An idler gear between two others in a robot's wrist needs a fixed axle, 300 a year. The housing is ductile iron, with a 15 mm bore, 13 mm deep, in a flat floor. The gear runs on a double-row ball bearing of 15 × 35 × 15.9 mm, which must sit from 11.1 to 27 mm above that floor, with its inner ring held endwise from the open side. The inner ring is 23 mm across at its faces. Teeth on both sides push the gear the same way, together with up to 1.2 kN, 19.5 mm above the floor. Everything runs in grease.

The pin stands out from the floor on one side only, so its root is the place to check: 1,200 × 19.5 / 331 mm³ = 71 MPa in 15 mm. Pre-hardened 42CrMo4 bar bears that easily and is turned as it comes.

The lower seat is ground 0.03 mm over size and pressed 12 mm into the bore, 1 mm short of its bottom. A collar 21 mm across and 11.1 mm high stops the press at the floor and sets the bearing's height. It touches the inner ring alone.

The upper seat is ground 0.011 mm under size, so the bearing slides on with its gear. It ends 0.5 mm below the bearing's face. A washer under an M6 screw in the pin's end therefore clamps the ring and not the pin.

The model, in OpenSCAD:

```openscad
// Idler pin, drawn along z: the housing's floor lies at z = 81, and the bearing above it.

$fn = 96;
eps = 0.01;

PITCH = 1;  // M6
TAP_DRILL = 5;
PRESS = 0.03;
LIGHT_PRESS = 0.011;

BEARING_3202 = [15, 35, 15.9];  // bore, outside diameter, width
CHEEK_FLOOR = -81;
SWING_IDLER_SEAT = [BEARING_3202[0], 13];  // diameter, depth from the face
CARTRIDGE_FLANGE = -CHEEK_FLOOR;
CHEEK_SHAFT_END = 107;
CHEEK_TEETH = [93, CHEEK_SHAFT_END + 1];
IDLER_BEARING_AT = CHEEK_TEETH[1] - BEARING_3202[2];
IDLER_PIN_FROM = CARTRIDGE_FLANGE - SWING_IDLER_SEAT[1] + 1;
IDLER_PIN_TO = CHEEK_TEETH[1] - 0.5;
IDLER_PIN_GRIPS = (BEARING_3202[0] + PRESS) / 2;
IDLER_PIN_SLIDES = (BEARING_3202[0] - LIGHT_PRESS) / 2;
IDLER_PIN = [
    [0, IDLER_PIN_FROM],
    [IDLER_PIN_GRIPS - 1, IDLER_PIN_FROM],
    [IDLER_PIN_GRIPS, IDLER_PIN_FROM + 1],
    [IDLER_PIN_GRIPS, CARTRIDGE_FLANGE],
    [10.5, CARTRIDGE_FLANGE],
    [10.5, IDLER_BEARING_AT],
    [IDLER_PIN_SLIDES, IDLER_BEARING_AT],
    [IDLER_PIN_SLIDES, IDLER_PIN_TO - 0.5],
    [IDLER_PIN_SLIDES - 0.5, IDLER_PIN_TO],
    [0, IDLER_PIN_TO]
];

// A tapped hole down from z = 0, over the drilling under its thread.
// Blind holes end in the drill's point.
module tapped(d, depth, core, pitch) {
    core_depth = depth + 3 * pitch;
    rotate_extrude()
        polygon([
            [0, eps],
            [d / 2, eps],
            [d / 2, -depth],
            [core / 2, -depth],
            [core / 2, -core_depth],
            [0, -core_depth - 0.3 * core]
        ]);
}

difference() {
    rotate_extrude() polygon(IDLER_PIN);
    translate([0, 0, IDLER_PIN_TO]) tapped(6, 14, TAP_DRILL, PITCH);
}
```
